- Closes the housing of a touch screen on a truck's post. Datum: truck centreline x, fork face y (negative forward), floor z.
- The housing's front and side walls exist. They leave an opening from x 153 to 365 and z 1405 to 1573, and the front wall's inner face is at y −132. The left wall ends at y −72, the right one at y −66, beside the post.
- The post passes through the rear right corner: everything beyond x 285 and behind y −106. It is a steel tube, 80 mm wide, with corners of 8 mm radius. Its cable hole opens into the housing at y −90, z 1480.
- The screen reaches 27 mm in from the front, between z 1415 and 1553.
- On top stand a signal lamp, 52 mm across with a 22 mm threaded neck, and two aerials with M6 studs. Their nuts are tightened from below, before the screen goes in.
- Indoor use, seen at eye level.
- 200 a year.

Top, back and bottom are all missing, so one sheet folded to a U supplies the three. It is 3 mm S355, 211.5 mm wide, 168 mm high and 60 mm deep, with two bends of 6 mm outside radius. Being steel, it can be welded into the housing, with no screw heads in view.

Round the post, the top and bottom flanges are cut back to y −106.5 and the back wall ends at x 283.5. That leaves 0.5 mm in front of the post, 1.5 mm beside it and up to 4 mm at its rounded corners. The post itself closes the rest of the opening and lets its cables in unseen.

An 80 mm tube may come 1% over, at 80.8 mm. With only 0.5 mm beside the post, the housing would leave it 80.5 mm and wouldn't go on. With 1.5 mm it leaves 81.5 mm, which is 0.7 mm more than the widest tube. The sheet needs play too: at 212 mm it would fill its opening exactly. At 211.5 mm it has 0.25 mm at each side when it is centred, and the weld closes the gap.

The lamp's 22.3 mm hole is at x 183, y −103. The lamp then stays within the top's edges. The aerials have 6.5 mm holes at x 224 and 254, y −88, clear of the lamp and of the bend. All three are cut in the flat blank.

The part in FreeCAD (millimetres):

```python
"""Screen back."""

import math

import FreeCAD as App
import Part
from FreeCAD import Vector

SIDE_X = 365
BODY_END = -106
PANEL_HOLE = 22.3  # for the lamp's 22 mm neck
POST_W = 80
POST_X = SIDE_X - POST_W / 2
HEIGHT = 1860
SCREEN_X, SCREEN_Y, SCREEN_Z, SCREEN_T = (150, 368), (-135, -72), (1405, 1573), 3
BEACON_AT, AERIALS_AT = (183, -103), [(224, -88), (254, -88)]
X = Vector(1, 0, 0)
Z = Vector(0, 0, 1)


def outline(points):
    """A polygon of (x, y) or (x, y, corner radius)."""
    corners = [Vector(p[0], p[1], 0) for p in points]
    ends, arcs = [], []
    for i, p in enumerate(points):
        corner = corners[i]
        if len(p) < 3:
            ends.append((corner, corner))
            arcs.append([])
            continue
        a = (corners[i - 1] - corner).normalize()
        b = (corners[(i + 1) % len(corners)] - corner).normalize()
        half = a.getAngle(b) / 2
        reach = p[2] / math.tan(half)
        middle = corner + (a + b).normalize() * (p[2] / math.sin(half) - p[2])
        start, end = corner + a * reach, corner + b * reach
        ends.append((start, end))
        arcs.append([Part.Arc(start, middle, end).toShape()])
    edges = []
    for i, arc in enumerate(arcs):
        edges += [Part.LineSegment(ends[i - 1][1], ends[i][0]).toShape()] + arc
    return Part.Face(Part.Wire(edges))


def screen_back_section():
    front = SCREEN_Y[0] + SCREEN_T
    back, bottom, top = SCREEN_Y[1], SCREEN_Z[0], SCREEN_Z[1]
    return outline([
        (front, bottom),
        (back, bottom, 2 * SCREEN_T),
        (back, top, 2 * SCREEN_T),
        (front, top),
        (front, top - SCREEN_T),
        (back - SCREEN_T, top - SCREEN_T, SCREEN_T),
        (back - SCREEN_T, bottom + SCREEN_T, SCREEN_T),
        (front, bottom + SCREEN_T),
    ])


left, right = SCREEN_X[0] + SCREEN_T + 0.25, SCREEN_X[1] - SCREEN_T - 0.25  # play between the housing's side walls
post = POST_X - POST_W / 2 - 1.5  # the tube may come 0.8 over its width
front = SCREEN_Y[0] + SCREEN_T

section = screen_back_section()
section.Placement = App.Placement(X * left, App.Rotation(Vector(1, 1, 1), 120))  # x along Y, y along Z
back = section.extrude(X * (right - left))

plan_view = [(left, front, SCREEN_T), (right, front, SCREEN_T), (right, BODY_END - 0.5), (post, BODY_END - 0.5, 3), (post, 0), (left, 0)]
back = back.common(outline(plan_view).extrude(Z * HEIGHT))

holes = [(BEACON_AT, PANEL_HOLE)] + [(spot, 6.5) for spot in AERIALS_AT]
back = back.cut([Part.makeCylinder(d / 2, SCREEN_T, Vector(x, y, SCREEN_Z[1] - SCREEN_T)) for (x, y), d in holes])

result = back.removeSplitter()
Part.show(result)
```
